This part holds the upper nut of a robot's lifting shaft above the arm's frame, and carries two belt drives.

Datum: shaft axis, x towards the elbow, heights from the frame's posts, in mm.

- Posts: M5 at (43, ±40) and (118, ±40); Ø4 dowels at (56, 40) and (105, −40). Contact begins at x = 36.5.
- Nut bearing: ring Ø56, 15 long, under a Ø72 flange seated at 24; six M4 on Ø64. The shaft, not this part, centres it.
- Below it turns a Ø60 pulley, up to 4.5 high, its belt running along +x.
- Lift motor's plate, at 18: M4 at (102.6, ±37) and (132.6, ±37).
- Bearing housing, at 12: M5 at (70.7, ±37). Its Ø30 body and the motor's pulley hang through.
- Guard, at 24: M4 at (45, 0). Panel: M4 at (35, 32) and (48, 32).
- Lift force 840 N; end-stop blow about 11 kN down, estimated.
- 1,000 a year.

The drives hang through the middle and the belt leaves along +x, so the bracket is a fork: a solid head round the nut and two arms 17.5 mm wide, open at the end. It is 24 mm high at the nut and steps down to 12 and 18 mm, where housing and motor plate sit.

A tunnel 6 mm high underneath clears the pulley and its belt. It is 64 mm wide round the pulley. From x = 51 on, where the belt is 49 mm across, it is as wide as the fork, 58 mm.

The end-stop blow falls 36.5 mm outside the posts, and the 12 mm high arms are its weak spot. If the rear screws alone hold it, with 11,000 × 36.5 / 81.5 = 4,900 N, the arms are weak beside the housing's threads and weakest at the dowel hole at x = 56. Beside the threads, a tunnel 64 mm wide all the way would take 3 mm off the lower half of each arm, which leaves the two 3,120 mm⁴ about an axis 6.4 mm above the feet, and they would see 4,900 × 47 × 6.4 / 3,120 = 470 MPa. At the dowel hole, that arm would be 10.5 mm wide in its lower half and 19.8 mm in its upper, which makes 2,030 mm⁴ about an axis 6.9 mm above the feet. With half the force it would see 2,450 × 62 × 6.9 / 2,030 = 520 MPa. 6061-T6 yields at 275 MPa, so such a bracket would be too weak in it, by a factor of 1.9. That is why the tunnel narrows to the fork's 58 mm ahead of the dowel hole, and why the plate is 7075-T651, which yields at about 460 MPa. The arms see 4,900 × 47 / (25 × 12² / 6) = 380 MPa beside the threads and, with 13.5 mm left in the lower half, 2,450 × 62 × 6.6 / 2,330 = 430 MPa at the dowel hole. That is only 30 MPa under the yield, and is still to be tested.

The nut's bore is 56.4 mm, so the bearing can float 0.2 mm to where the shaft puts it.

It is milled from 7075-T651 plate. Feet, dowel holes and bore are cut in one set-up.

The part in CadQuery (millimetres):

```python
"""Nut bracket, of 7075-T651 plate, drawn from the elbow's axis: the shaft's axis is at x = -275, the tops of the posts are at z = 243."""

import math
import cadquery as cq

OUTER_LINK = 275
SHAFT_X = -OUTER_LINK
FIT = 0.03
LEAD_IN = 0.5
FLOAT = 0.4
PITCH = {2: 0.4, 3: 0.5, 4: 0.7, 5: 0.8, 6: 1, 8: 1.25}
CLEAR = {2: 2.4, 3: 3.4, 4: 4.5, 5: 5.5, 6: 6.6, 8: 9}
COUNTERBORE = {3: 6, 4: 7.5, 5: 9.5, 6: 11, 8: 14}
RUN_OUT = 3  # pitches of drilled hole under a blind thread
THREAD = {3: 8, 4: 7.5, 5: 10.5}
DOWEL = (4, 12)
DOWEL_ROOM = 5.5
DOWEL_SLIP = DOWEL[0] + FIT  # a dowel is pressed into one piece and slips into the other


def ring(diameter, count):
    """Points evenly spaced on a circle; they straddle the x axis."""
    turns = [math.radians(180 / count + 360 * k / count) for k in range(count)]
    return [(diameter / 2 * math.cos(a), diameter / 2 * math.sin(a)) for a in turns]


def both(*points):
    """Each point and its mirror image across the x axis."""
    return [(x, side * y) for x, y in points for side in (1, -1)]


BELT_PITCH = 5
J3_BELT = dict(large=36, small=21, teeth=73, width=9, z=236)
J4_OUT_BELT = dict(large=56, small=16, teeth=69, width=12, z=218)


def pitch_radius(teeth):
    return teeth * BELT_PITCH / (2 * math.pi)


def centres(belt):
    """The distance between the pulleys at which the belt is taut."""
    big, small, length = pitch_radius(belt["large"]), pitch_radius(belt["small"]), belt["teeth"] * BELT_PITCH
    apart = length / 3
    for _ in range(30):
        a = math.asin((big - small) / apart)
        apart = (length - math.pi * (big + small) - 2 * a * (big - small)) / (2 * math.cos(a))
    return round(apart, 2)


J3_MOTOR_X = SHAFT_X + centres(J3_BELT)
IDLER_X = SHAFT_X + centres(J4_OUT_BELT)
SEAM_Z = 243
BRACKET_SCREWS, BRACKET_DOWELS = both((-232, 40), (-157, 40)), [(-219, 40), (-170, -40)]
NUT_RING_D = 56
NUT_FLANGE_HOLES = ring(64, 6)
BRACKET_TOP, BRACKET_HALF, BRACKET_END, BRACKET_TUNNEL = 267, 46.5, -134, (64, 6)
BRACKET = [(BRACKET_END - 4, 4 - BRACKET_HALF, 4), (BRACKET_END - 4, BRACKET_HALF - 4, 4), (-236, BRACKET_HALF - 10, 10), (SHAFT_X, 0, 38), (-236, 10 - BRACKET_HALF, 10)]
BRACKET_STEPS, BRACKET_FORK, BRACKET_SCREW_Z = (-222, -181), (-222, -110, -29, 29), 253
BELT_TUNNEL, TUNNEL_CORNER = 58, 9  # past the pulley the tunnel is no wider than the fork, as the arms need their full width
FORK_CORNER = 9
IDLER_SEAT_Z = 255
J3_PLATE_Z = 261
IDLER_SCREWS = both((-5, 37))
J3_PLATE_SCREWS = both((-8, 37), (22, 37))
WELL_SCREW_X = 45
PANEL_SCREWS = [(-240, 32), (-227, 32)]


def tangents(circles):
    """The outward normal, as an angle, of the tangent from each circle to the next."""
    return [math.atan2(b[1] - a[1], b[0] - a[0]) - math.acos((a[2] - b[2]) / math.dist(a[:2], b[:2]))
            for a, b in zip(circles, circles[1:] + circles[:1])]


def outline(circles, z=0):
    """The closed outline around the circles, at height z."""
    def on(circle, a):
        return (circle[0] + circle[2] * math.cos(a), circle[1] + circle[2] * math.sin(a))
    normals = tangents(circles)
    path = cq.Workplane("XY", origin=(0, 0, z)).moveTo(*on(circles[0], normals[-1]))
    for k, circle in enumerate(circles):
        start, end = normals[k - 1], normals[k]
        path = path.threePointArc(on(circle, start + (end - start) % math.tau / 2), on(circle, end))
        path = path.lineTo(*on(circles[(k + 1) % len(circles)], end))
    return path.close()


def block(x0, x1, y0, y1, z0, z1):
    return cq.Workplane("XY").box(x1 - x0, y1 - y0, z1 - z0, centered=False).translate((x0, y0, z0))


def holes(points, diameter, z0, z1):
    return cq.Workplane("XY", origin=(0, 0, z0)).pushPoints(points).circle(diameter / 2).extrude(z1 - z0)


def tapped(points, size, z, depth):
    """Blind threads from the face at z; a negative depth goes down."""
    drilled = depth + math.copysign(RUN_OUT * PITCH[size], depth)
    return holes(points, size, z, z + depth).union(holes(points, size - PITCH[size], z, z + drilled))


def reamed(points, diameter, z, depth):
    drilled = depth + math.copysign(1, depth)
    return holes(points, diameter, z, z + depth).union(holes(points, round(diameter - 0.2, 1), z, z + drilled))


def seat(diameter, mouth, floor, x=0):
    """A bore with a lead-in chamfer at its mouth, which is at the top."""
    r = diameter / 2
    return (
        cq.Workplane("XZ", origin=(x, 0, 0))
        .polyline([(0, floor), (r, floor), (r, mouth - LEAD_IN), (r + LEAD_IN, mouth), (0, mouth)])
        .close()
        .revolve(360, (0, 0), (0, 1))
    )


fork = block(*BRACKET_FORK, SEAM_Z, BRACKET_TOP).edges("|Z").fillet(FORK_CORNER)
pulley_tunnel = (
    block(SHAFT_X - 50, BRACKET_STEPS[0], -BRACKET_TUNNEL[0] / 2, BRACKET_TUNNEL[0] / 2, SEAM_Z, SEAM_Z + BRACKET_TUNNEL[1])
    .edges("|Z")
    .fillet(TUNNEL_CORNER)
)

bracket = (
    outline(BRACKET, SEAM_Z)
    .extrude(BRACKET_TOP - SEAM_Z)
    .cut(block(*BRACKET_STEPS, -50, 50, IDLER_SEAT_Z, BRACKET_TOP))
    .cut(block(BRACKET_STEPS[1], BRACKET_END, -50, 50, J3_PLATE_Z, BRACKET_TOP))
    .cut(fork)
    .cut(pulley_tunnel)  # for the pulley
    .cut(block(SHAFT_X, BRACKET_END, -BELT_TUNNEL / 2, BELT_TUNNEL / 2, SEAM_Z, SEAM_Z + BRACKET_TUNNEL[1]))  # for its belt
    .cut(seat(NUT_RING_D + FLOAT, BRACKET_TOP, SEAM_Z, SHAFT_X))  # the shaft centres the ball nut, whose screws are tightened last
    .cut(tapped([(SHAFT_X + x, y) for x, y in [*NUT_FLANGE_HOLES, (WELL_SCREW_X, 0)]] + PANEL_SCREWS, 4, BRACKET_TOP, -THREAD[4]))
    .cut(holes(BRACKET_SCREWS, CLEAR[5], SEAM_Z, BRACKET_TOP))
    .cut(holes(BRACKET_SCREWS, COUNTERBORE[5], BRACKET_SCREW_Z, BRACKET_TOP))
    .cut(reamed(BRACKET_DOWELS, DOWEL_SLIP, SEAM_Z, DOWEL_ROOM))
    .cut(holes([(IDLER_X + x, y) for x, y in IDLER_SCREWS], 5, SEAM_Z, IDLER_SEAT_Z))
    .cut(tapped([(J3_MOTOR_X + x, y) for x, y in J3_PLATE_SCREWS], 4, J3_PLATE_Z, -THREAD[4]))
)

result = bracket
```
